- Right-angle fitting between a hose and a socket in a copper block. Datum: the point where its two axes cross, mm.
- Socket: its face is 7.5 from the datum. From there it is 9.4 wide to 5.4 deep, 8.5 to 8.4 deep, then 6.5 for at least 6 more. The 8.5 part starts with a lead-in for the O-ring, which narrows from 9.3 over the first 0.7.
- It seals with a 6 x 1.5 O-ring, seated against the step at 8.4.
- Two fixed 2 mm pins cross the socket 2.5 inside its face, 4.3 either side of the axis. They must hold the elbow against 60 N and let it swivel.
- EPDM hose, 6 bore and 9 outside, starts 8 from the datum. A 12 mm long ferrule, crimped to 10.8 across flats, needs a stop there.
- Coolant: 25% glycol, up to 52 °C, 1.3 l/min at no more than 2 m/s, 10.5 bar proof.
- 5.5 mm is free below the axes.
- 40,000 a year, at low cost.

At 40,000 a year a moulding beats machined metal on cost. PPS with 40% glass stands hot glycol and holds its size. Each leg has its own slide, which cores the bore. On the spigot an unsplit sleeve also forms the O-ring's nose, so no mould seam crosses that seal. The barbs are undercut and need split mould halves, so the crimped hose must seal over their seam.

- The bores start at 4.3 and 4.4 mm near the corner and widen by 0.55° a side toward the ends, so the cores pull out. The smaller one gives 1.5 m/s.
- The O-ring sits on a 6.3 mm nose that begins 6.3 mm inside the socket. With the socket's step it makes a groove 2.1 mm long.
- The pins run in a groove 2.2 mm wide with a 6.4 mm root. Its flanks reach 4.6 mm from the axis, past the pins' centres at 4.3 mm, so the pins bear on flat faces while the elbow turns.
- The tail has two barbs, 6.9 mm over a 6.5 mm root, and a 10.8 mm flange that stops the ferrule.

CAD program (OpenSCAD, mm):

```openscad
// Elbow.

$fn = 96;

MOUTH_D = 9.4;
SOCKET_D = 8.5;
PIN_X = 2.5;
PIN_D = 2;
BORE = 4.4;
// from the elbow's corner to the block, and to the hose
REACH = 7.5;
HOSE_START = 8;
ELBOW_D = 8.8;
NECK_D = 7.4;
LEG_D = 7.6;
SPIGOT_L = 9.3;
LAND_L = 5.2;
MOUTH_PLAY = 0.2;
SOCKET_PLAY = 0.15;
CORE_DRAFT = 0.55;
// both flanks of the pins' groove reach past their centres
GROOVE_ROOT_D = 6.4;
GROOVE_R = 0.4;
// the O-ring sits on a seamless nose, between the elbow's step and the socket's floor: squeezed 25%, it fills 76%
SEAL_D = 6.3;
SEAL_X = 6.3;
NECK_FROM = 5.2;
NECK_TO = 6;
BARB_L = 12.5;
BARB_ROOT_D = 6.5;
BARB_D = 6.9;
BARB_PITCH = 4;
FERRULE_STOP_D = 10.8;
FERRULE_STOP_T = 1;
eps = 0.01;

// Points along an arc about a centre, from one angle to another.
function arc(centre, r, from, to, steps = 24) =
    [for (i = [0:steps]) let (a = from + (to - from) * i / steps) centre + r * [cos(a), sin(a)]];

// Radius and height along a tail with two barbs, from its shoulder to its tip.
function barb(start) =
    let (root = BARB_ROOT_D / 2, crest = BARB_D / 2, tip = start + BARB_L)
    concat(
        arc([root + GROOVE_R, start + GROOVE_R], GROOVE_R, 270, 180),
        [for (end = [tip - BARB_PITCH, tip]) each [
            [root, end - BARB_PITCH],
            [crest, end - BARB_PITCH + crest - root],
            end < tip ? [root, end - 1] : [root - 0.05, tip]
        ]]
    );

// A bore that widens by the draft and runs out through the far end.
module core(r, length) {
    h = length + eps;
    cylinder(r1 = r, r2 = r + h * tan(CORE_DRAFT), h = h);
}

// The bores of the tail and of the spigot, each tapered toward the corner.
module elbow_cores() {
    translate([0, -BORE / 2 - 0.2, 0])
        rotate([-90, 0, 0])
            core(BORE / 2, HOSE_START + BARB_L + BORE / 2 + 0.2);
    rotate([0, 90, 0])
        core(BORE / 2 - 0.05, REACH + SPIGOT_L);
}

module tail() {
    r = ELBOW_D / 2;
    step = r - NECK_D / 2;
    stop = FERRULE_STOP_D / 2;

    rotate([-90, 0, 0])
        rotate_extrude()
            polygon(concat(
                arc([0, 0], r, -90, 0),
                [
                    [r, NECK_FROM - step],
                    [r - step, NECK_FROM],
                    [r - step, NECK_TO],
                    [stop, HOSE_START - FERRULE_STOP_T],
                    [stop, HOSE_START]
                ],
                barb(HOSE_START),
                [[0, HOSE_START + BARB_L]]
            ));
}

module spigot() {
    land = REACH + LAND_L;
    seal = REACH + SEAL_X;
    end = REACH + SPIGOT_L;
    leg = LEG_D / 2;
    collar = (MOUTH_D - MOUTH_PLAY) / 2;
    backup = (SOCKET_D - SOCKET_PLAY) / 2;
    nose = SEAL_D / 2;
    groove = GROOVE_ROOT_D / 2;
    near = REACH + PIN_X - PIN_D / 2 - 0.1;
    far = REACH + PIN_X + PIN_D / 2 + 0.1;

    rotate([0, 90, 0])
        rotate_extrude()
            polygon(concat(
                [
                    [0, 0],
                    [0, end],
                    [nose - 0.2, end],
                    [nose, end - 0.5],
                    [nose, seal],
                    [backup, seal],
                    [backup, land],
                    [collar, land],
                    [collar, far]
                ],
                arc([groove + GROOVE_R, far - GROOVE_R], GROOVE_R, 90, 180),
                arc([groove + GROOVE_R, near + GROOVE_R], GROOVE_R, 180, 270),
                [
                    [collar, near],
                    [collar, REACH]
                ],
                arc([leg + GROOVE_R, REACH - GROOVE_R], GROOVE_R, 90, 180),
                [[leg, 0]]
            ));
}

module elbow_outside() {
    tail();
    spigot();
}

difference() {
    elbow_outside();
    elbow_cores();
}
```
